- Airtight box for a vacuum cleaner's dust bag and fine filter.
- Datum: middle of the floor's underside. x across, y ahead, z up, in mm.
- Bag: 304 x 220 x 182, 3 kg full, on a loose grid 302 x 224 x 2 at z 50, centred at y 8.5. Air must leave all round it.
- Filter: 220 x 90 x 30 below the grid, centred at y 63, with a 5 mm foam band squeezed to about 3.5.
- Inlet: elbow with M40 thread through the rear wall at z 180.
- Outlet: 50 hole at x 0, y 82.
- Shelf: 3.5 below, with a foam gasket between. M4 at x ±132, y -85 and 65. Vacuum also reaches under the floor.
- Cover: sealed on top, four M5 thumb screws at x ±80, y ±145.
- Side frames at x ±198, feet from ±175.
- Load: 24 kPa vacuum.
- 1,500 a year.

The vacuum sets the walls. A 4 mm wall, 235 mm high and held on its edges, sees roughly 0.44 x 0.024 x 235² / 4² = 36 MPa. Glass-filled nylon takes that. How far the walls bow is to be tested. A flange 14 mm wide, with eight gussets, stiffens the mouth and carries the cover's seal. The floor has vacuum on both sides, so it needs no more than the same 4 mm.

Moulding forms the inside fittings in one piece. A low wall round the filter squeezes its foam band, and eight small feet hold the filter clear of the floor. Six ribs carry the grid, and two stops keep it from sliding back. Five ribs on each side hold the bag off the walls for air. The feet of these ten ribs lie between 151.5 and 157.5 mm from the middle. Only 3 mm further out, they would come through the side walls, by up to 1.9 mm near the floor, and drag in the mould.

The walls lean 1 degree to leave the mould, and a slide forms the inlet. Feet 3.5 mm high set the gasket's squeeze. The thumb screws are undone at every bag change, so their bosses take metal inserts.

The part in CadQuery (millimetres):

```python
"""Bag chamber. Its walls and its lid bear the full vacuum of a blocked inlet.

The origin lies 113 behind the brief's datum: y here is the brief's y plus 113.
"""

import math
import cadquery as cq

SIDES = (1, -1)


def both_sides(points):
    return [(s * x, y) for x, y in points for s in SIDES]


def corners(w, h, at=(0, 0)):
    return [(at[0] + sx * w / 2, at[1] + sy * h / 2) for sx, sy in ((1, 1), (-1, 1), (-1, -1), (1, -1))]


DRAFT = 1
FOAM_GAP = 3.5
HOSE_BORE = 40
PLATE_T = 2
BLOWER_Y = 195
CHAMBER = (320, 250)
CHAMBER_Y = 113
CHAMBER_R = 30
CHAMBER_HIGH = 235
CHAMBER_FLANGE = 14
CHAMBER_WALL = 4
CHAMBER_MOUTH_R, SEAT_WALL = 2.5, 2.5  # the mouth's radius stops short of the seal; the wall round the filter
CHAMBER_SCREWS, THUMB_PITCH, OUTLET_D = corners(264, 150, (0, CHAMBER_Y - 10)), (160, 290), 50
INLET_Z = 180
FILTER = (220, 90, 30)
FILTER_Y = 176
FILTER_Z = 14
FILTER_FEET = [foot for pitch in (90, 180) for foot in corners(pitch, FILTER[1] - 2, (0, FILTER_Y))]
GRID = (302, 224)
GRID_Y = 121.5
GRID_Z = 50
GRID_PLAY = 1
GRID_PITCH = (40, 20)
FAR = 1000


def tan(degrees):
    return math.tan(math.radians(degrees))


def rods(points, d, z0, z1):
    """Cylinders along z at the points."""
    return cq.Workplane("XY", origin=(0, 0, z0)).pushPoints(points).circle(d / 2).extrude(z1 - z0)


def cones(points, d, z, height):
    """Drafted studs: d across at z, and wider upward."""
    return cq.Workplane("XY", origin=(0, 0, z)).pushPoints(points).circle(d / 2).extrude(height, taper=-DRAFT)


def rounded(w, h, r):
    """A rectangle with round corners."""
    return cq.Sketch().rect(w, h).vertices().fillet(r)


def tub(w, h, r, z0, z1, at=(0, 0)):
    """A rounded box, w by h at z0, that widens toward z1."""
    more = abs(z1 - z0) * tan(DRAFT)
    wide_end = rounded(w + 2 * more, h + 2 * more, r + more).moved(cq.Location(cq.Vector(0, 0, z1 - z0)))
    return cq.Workplane("XY", origin=(at[0], at[1], z0)).placeSketch(rounded(w, h, r), wide_end).loft(ruled=True)


def coved(form, r):
    """A form with the edges of its flat bottom rounded. Taken out of a moulding, it leaves a radius in the inside corner."""
    return form.faces("<Z").edges().fillet(r)


def fillet_inside(body, z, r):
    """Rounds the inner outline of the largest flat face that lies at this height."""
    level = body.faces("|Z").filter(lambda face: abs(face.Center().z - z) < 0.01).vals()
    face = max(level, key=lambda face: face.Area())
    return body.newObject(face.innerWires()[0].Edges()).fillet(r)


THUMB_SCREWS = corners(*THUMB_PITCH, (0, CHAMBER_Y))


def chamber_rim():
    plane = cq.Workplane("XY", origin=(0, CHAMBER_Y, CHAMBER_HIGH - CHAMBER_WALL))
    plan = rounded(CHAMBER[0] + 2 * CHAMBER_FLANGE, CHAMBER[1] + 2 * CHAMBER_FLANGE, CHAMBER_R + CHAMBER_FLANGE)
    rim = plane.placeSketch(plan).extrude(CHAMBER_WALL)
    lug = plane.placeSketch(rounded(30, THUMB_PITCH[1] + 24, 10)).extrude(CHAMBER_WALL, combine=False)
    for s in SIDES:
        rim = rim.union(lug.translate((s * THUMB_PITCH[0] / 2, 0, 0)))
    return rim


def chamber_form(inset):
    form = tub(CHAMBER[0] - 2 * inset, CHAMBER[1] - 2 * inset, CHAMBER_R - inset, inset, CHAMBER_HIGH + inset, at=(0, CHAMBER_Y))
    return coved(form, 1.5 * CHAMBER_WALL - inset)


wall, seat = CHAMBER_WALL, [size + 2 * FOAM_GAP - 0.9 for size in FILTER[:2]]
side, rear, front = CHAMBER[0] / 2 - wall, CHAMBER_Y - CHAMBER[1] / 2 + wall, CHAMBER_Y + CHAMBER[1] / 2 - wall

chamber = chamber_form(0).union(chamber_rim())
chamber = fillet_inside(chamber, CHAMBER_HIGH - wall, wall / 2)
for x, y in corners(240, CHAMBER[1]) + corners(80, CHAMBER[1]):
    gusset = (
        cq.Workplane("XY", origin=(x, CHAMBER_Y + y, 90))
        .rect(1, 6)
        .workplane(offset=CHAMBER_HIGH - 1 - 90)
        .rect(3.6, 2 * CHAMBER_FLANGE - 2)
        .loft(ruled=True)
    )
    chamber = chamber.union(gusset)
chamber = chamber.cut(chamber_form(wall))
chamber = fillet_inside(chamber, CHAMBER_HIGH, CHAMBER_MOUTH_R)

chamber = chamber.union(tub(*(size + 2 * SEAT_WALL for size in seat), 6 + SEAT_WALL, FILTER_Z + FILTER[2], 2, at=(0, FILTER_Y)))
chamber = fillet_inside(chamber, wall, SEAT_WALL / 2)
for x in (-2 * GRID_PITCH[0], 0, 2 * GRID_PITCH[0]):  # the grid lies on these
    for a, b in ((rear - 2, FILTER_Y - seat[1] / 2 - 1.2), (FILTER_Y + seat[1] / 2 + 1.2, front + 2)):
        chamber = chamber.union(tub(1.6, b - a, 0.5, GRID_Z, 2, at=(x, (a + b) / 2)))
stop = GRID_Y - GRID[1] / 2 - GRID_PLAY
for at in both_sides([(GRID_PITCH[0], (rear - 2 + stop) / 2)]):  # these keep it from sliding off the front ones
    chamber = chamber.union(tub(1.6, stop - rear + 2, 0.5, GRID_Z + PLATE_T, 2, at=at))
for x, y in both_sides([(side, CHAMBER_Y + 40 * k) for k in range(-2, 3)]):  # these keep the bag off the walls, so that air passes all round it
    out = x / side
    rib = (
        cq.Workplane("XY", origin=(x - 1.5 * out, y, 2))
        .rect(6, 3.8)
        .workplane(offset=160 - 2)
        .center((1.5 + 2.5) * out, 0)
        .rect(4, 1)
        .loft(ruled=True)
    )
    chamber = chamber.union(rib)
chamber = chamber.cut(coved(tub(*seat, 6, wall, GRID_Z, at=(0, FILTER_Y)), SEAT_WALL / 2))
for at in FILTER_FEET:  # the filter's frame stands on these, and its pleats hang free
    chamber = chamber.union(tub(1.8, 10, 0.5, FILTER_Z, 2, at=at))

inlet = cq.Workplane("XZ", origin=(0, rear + 1, INLET_Z)).circle((HOSE_BORE + 0.5) / 2).extrude(12)
chamber = (
    chamber.cut(inlet)
    .union(cones(THUMB_SCREWS, 11.5, CHAMBER_HIGH - 11, 9))
    .cut(rods(THUMB_SCREWS, 6, CHAMBER_HIGH - 12, FAR))  # for M5 inserts
    .cut(rods([(0, BLOWER_Y)], OUTLET_D, -1, wall))
    .union(cones(CHAMBER_SCREWS, 9.5, -FOAM_GAP, FOAM_GAP))  # the feet set the gasket's squeeze
    .cut(rods(CHAMBER_SCREWS, 4.5, -FOAM_GAP, wall))
)

result = chamber
```
